Each door of a chilled cabinet has a frame that holds its gasket and the edge of its inner panel. Design the upright members; four members meet at the corners.

Datum: the gasket's outer edge, and the plane of its foot. The gasket's outline is 513.5 high and 406 wide. Its foot carries a soft barb centred 13 inward: a neck 4.6 wide and 1.5 long, then a head 6 wide that tapers to a point 5.5 behind the foot. The barb is pushed in by hand and must come out for replacement.

The inner panel is 1.5 thick. It lies flush with the foot's plane and begins 19.3 inward. The door's metal shell offers a flat seat 1.5 behind that plane, from 5 outside the datum to 5 inside. Along the door's bottom there is no seat: the shell's wall, 0.76 thick, comes up to the foot's plane, with its outer face 5 outside the gasket's edge. The frame must fit inside this wall.

Foam rises behind and must not leak through. Heat flow to the shell should be small. Annual need: 12,000.

The same section is needed along the whole side, and metal would lead heat to the shell. An extruded PVC profile answers both, with even 1.5 mm walls so that it cools straight.

From the outside inward, a flange lies on the shell's seat. Next comes a closed-backed channel with a mouth 4 wide. The 6 mm barb squeezes through and catches by 1 mm at each side, while the 4.6 neck stays lightly pinched. Last is a step 1.5 deep with an 8 mm ledge, which takes the panel flush.

The channel's back keeps foam away from the barb, and its outside stands 6 mm into the foam, which grips it. Both ends are cut at 45°, so the members meet in plain mitres and need no corner pieces.

The model, in CadQuery:

```python
"""Long retainer. x runs inward from the gasket's outer edge, z along the side from its middle.

The plane of the gasket's foot is y = -13, and the foam lies towards -y.
"""

import cadquery as cq

SKIN = 0.76
DOOR_H = 523.5
DOOR_REAR = -14.5
GASKET_T = 13
GASKET_IN = 5
REBATE = 19
FRAME_H = DOOR_H - 2 * GASKET_IN
RETAINER = [(SKIN - GASKET_IN, -GASKET_T), (11, -GASKET_T), (11, DOOR_REAR), (8.5, DOOR_REAR), (8.5, -19), (17.5, -19), (17.5, DOOR_REAR), (15, DOOR_REAR),
            (15, -GASKET_T), (REBATE, -GASKET_T), (REBATE, DOOR_REAR), (27, DOOR_REAR), (27, -16), (REBATE, -16), (REBATE, -20.5), (7, -20.5), (7, DOOR_REAR),
            (SKIN - GASKET_IN, DOOR_REAR)]
length = FRAME_H

# 45 degree mitres at both ends, meeting at x = length / 2
mitres = (
    cq.Workplane("XZ")
    .polyline([(-10, -length / 2 - 10), (length / 2, 0), (-10, length / 2 + 10)])
    .close()
    .extrude(30, both=True)
)

side = cq.Workplane("XY").polyline(RETAINER).close().extrude(length, both=True).intersect(mitres)

result = side
```
